A glass prism sits in a pocket in the flat side of an aluminium camera frame, and the pocket must be shut for good against dust and damp. The pocket's mouth is a symmetrical trapezoid: parallel sides of 16.1 and 28.3 mm, 10.55 mm apart, before its corners are rounded to 2.6 mm. One of the sloping sides lies only 2 mm from the frame's edge. A light guide passes 1.5 mm above the surface. The closure sees no load beyond handling during assembly, and an outer cover hides it. The volume is 50 a year.

With 1.5 mm of room and no load, a flat piece of sheet bonded over the mouth is enough. Screws would need more land than the 2 mm at the frame's edge.

I use stainless 304, 0.5 mm thick, cut by laser. It needs no coating that could shed particles near the glass, and it is stiff enough across a 10.5 mm opening. With a thin glue line it stands about 0.55 mm proud, well under the light guide.

The outline follows the pocket, 1.8 mm larger all round. That gives the adhesive an even land and stops 0.2 mm short of the frame's edge. The corners grow with it, to a 4.4 mm radius. The lid is symmetrical, so either face can go down.

The part in FreeCAD (millimetres):

```python
"""Prism lid."""

import math
import FreeCAD as App
import Part
from FreeCAD import Vector

GLUE_LINE = 0.05
NOSE_ANGLE = 60
PRISM_PATH = 10
PRISM_H = 9
PRISM_ROOM = 1.5
PRISM_LAND = 1.8
PRISM_LID_T = 0.5

# The prism from the side, with room and a land, laid flat
slope = math.radians(NOSE_ANGLE / 2)
levels = (-PRISM_H - GLUE_LINE - PRISM_LAND, PRISM_ROOM + PRISM_LAND)
half = [((PRISM_PATH + PRISM_ROOM + PRISM_LAND) / math.cos(slope) + y * math.tan(slope), y) for y in levels]
corners = [Vector(x, y, 0) for x, y in half + [(-x, y) for x, y in half[::-1]]]

lid = Part.Face(Part.makePolygon(corners + corners[:1])).extrude(Vector(0, 0, PRISM_LID_T))
upright = [e for e in lid.Edges if e.BoundBox.ZLength > PRISM_LID_T / 2]
lid = lid.makeFillet(2.6 + PRISM_LAND, upright)

result = lid
Part.show(result)
```
